This is the right side of a small tracked robot's hull. It holds a gearmotor inside and the running gear outside. Positions are y to the rear and z above ground, in mm.
- Floor tenons 12 x 4 pass through, centred at z 13.4, y -42, 20 and 57. They bring down up to 50 N.
- Gearmotor on the inner face: output axis (62.5, 27), 4 mm peg at (51.25, 27), M3 screws at (42, 18.25) and (42, 35.75).
- On the output axis a 12 mm flange turns, 1.2 to 3.5 from the inner face.
- M2.5 screws pass at (-26, 26.4), (78.5, 26.4), (3, 21.5) and (3, 31).
- An M2.5 axle screw comes from outside at (-53, 22) into a square nut, 5 x 5 x 1.6, which must not turn. A cover sheet lies on the outer face.
- Deck underside at z 50.4; keep 8 off the ground.
- 2,000 a year, for a low-priced kit.

Nearly everything here is an opening in a flat plate, so I laser-cut it from plywood without tooling. The flange sets the thickness: it reaches 3.5 mm from the inner face, and a 4 mm sheet leaves 0.5 before the cover. Its hole is 13.5 mm.

The plate runs from z = 9 to a crest at 49.5, under the deck. The mortises have 0.25 mm of play and leave 2.3 mm of wood below. Even with all 50 N on one tenon that strip sees 50 x 12.25 / 8 / 3.45 = 22 MPa, which plywood stands.

The axle nut gets a routed pocket in the outer face, 1.8 mm deep, so the cover sheet shuts it in. The pocket is 5.2 mm wide, and two of its sides stop the nut turning. Its corners have a 1.5 mm radius, and a square pocket would foul the nut's corners there, so I make it 7.5 mm long. There is also a 1 mm pinhole near the nose.

The model, in CadQuery:

```python
"""Right wall, lying on its inner face with the outer face up. It is drawn with X as the brief's y and Y as its z;
the mirror at the end turns X round, so that in the finished piece X runs to the front (X = -y)."""

import cadquery as cq

THICK = 4
M25_HOLE = 2.9
M3_HOLE = 3.4
JOINT_PLAY = 0.25  # tenons in their mortises
SQUARE_NUT_W, SQUARE_NUT_H = 5, 1.6  # M2.5, for the idler's axle
TRACK_T = 2  # from the wheel's rim to the top of a rib
DRIVE_D = 50
IDLER_D = 40
DRIVE_Y = 62.5
IDLER_Y = -53
DRIVE_Z = DRIVE_D / 2 + TRACK_T
IDLER_Z = IDLER_D / 2 + TRACK_T
DRIVE_AXLE, IDLER_AXLE = (DRIVE_Y, DRIVE_Z), (IDLER_Y, IDLER_Z)
NOSE_Y = -66
TAIL_Y = 83
FLOOR_TOP = DRIVE_Z - 11.6  # just under the gearmotors
FLOOR_Z = FLOOR_TOP - THICK
TENON_L = 12
TENON_YS = (-42, 20, 57)
WALL_BOTTOM = 9
WALL_NOSE_Z, WALL_BROW = 32, (-48.5, 40.5)
WALL_CREST = (66, 49.5)
WALL_TAIL_Z = 42
WALL_ROUND, WALL_FOOT_R = 9, 2
PINHOLE_AT, PINHOLE_D = (-60.5, 28.5), 1
POCKET_L, POCKET_W, POCKET_R, POCKET_DEPTH = 7.5, SQUARE_NUT_W + 0.2, 1.5, SQUARE_NUT_H + 0.2  # two sides of the axle's square nut lie on it
PEG_HOLE = 4.5  # for the TT gearmotor's peg
RAIL_POST_Y, RAIL_POST_ZS = 3, (21.5, 31)
BRACKET_Y = -26
TAIL_BRACKET_Y = 78.5
BRACKET_WALL_HOLE = 11
MOUNT_AT = -20.5
MOUNT_PITCH = 17.5
MODULE = 0.5
SPUR_STAGE = (15, 30)
LAYSHAFT = -MODULE * sum(SPUR_STAGE) / 2
HUB_FLANGE_D, HUB_FLANGE_PLAY = 12, 1.5  # lies in the wall, behind the cover sheet
MOTOR_HOLES = [(DRIVE_Y + MOUNT_AT, DRIVE_Z + way * MOUNT_PITCH / 2) for way in (-1, 1)]
BRACKET_SCREW, TAIL_SCREW = ((y, FLOOR_TOP + BRACKET_WALL_HOLE) for y in (BRACKET_Y, TAIL_BRACKET_Y))
RAIL_POSTS = [(RAIL_POST_Y, z) for z in RAIL_POST_ZS]


def side_outline(thick):
    """What the wall and its cover sheet share: the outline, the mortises, and the holes for axle, rail posts and brackets."""
    nose = cq.selectors.NearestToPointSelector((NOSE_Y, WALL_NOSE_Z, thick / 2))
    tail = cq.selectors.NearestToPointSelector((TAIL_Y, WALL_TAIL_Z, thick / 2))
    return (
        cq.Workplane("XY")
        .polyline([(NOSE_Y, WALL_BOTTOM), (TAIL_Y, WALL_BOTTOM), (TAIL_Y, WALL_TAIL_Z), WALL_CREST, WALL_BROW, (NOSE_Y, WALL_NOSE_Z)])
        .close()
        .extrude(thick)
        .edges(nose + tail)
        .fillet(WALL_ROUND)
        .edges("|Z")
        .edges("<Y")
        .fillet(WALL_FOOT_R)
        .pushPoints([(y, FLOOR_Z + THICK / 2) for y in TENON_YS])
        .rect(TENON_L + JOINT_PLAY, THICK + JOINT_PLAY)
        .cutThruAll()
        .pushPoints([IDLER_AXLE, BRACKET_SCREW, TAIL_SCREW, *RAIL_POSTS])
        .circle(M25_HOLE / 2)
        .cutThruAll()
    )


mirrored = True

pocket = (
    cq.Workplane("XY", origin=(IDLER_Y, IDLER_Z, THICK))
    .rect(POCKET_L, POCKET_W)
    .extrude(-POCKET_DEPTH)
    .edges("|Z")
    .fillet(POCKET_R)
)

wall = (
    side_outline(THICK)
    .pushPoints([DRIVE_AXLE])
    .circle((HUB_FLANGE_D + HUB_FLANGE_PLAY) / 2)
    .cutThruAll()
    .pushPoints(MOTOR_HOLES)
    .circle(M3_HOLE / 2)
    .cutThruAll()
    .pushPoints([(DRIVE_Y + LAYSHAFT, DRIVE_Z)])
    .circle(PEG_HOLE / 2)
    .cutThruAll()
    .pushPoints([PINHOLE_AT])
    .circle(PINHOLE_D / 2)
    .cutThruAll()
    .cut(pocket)
)
if mirrored:
    wall = wall.mirror("YZ")

result = wall
```
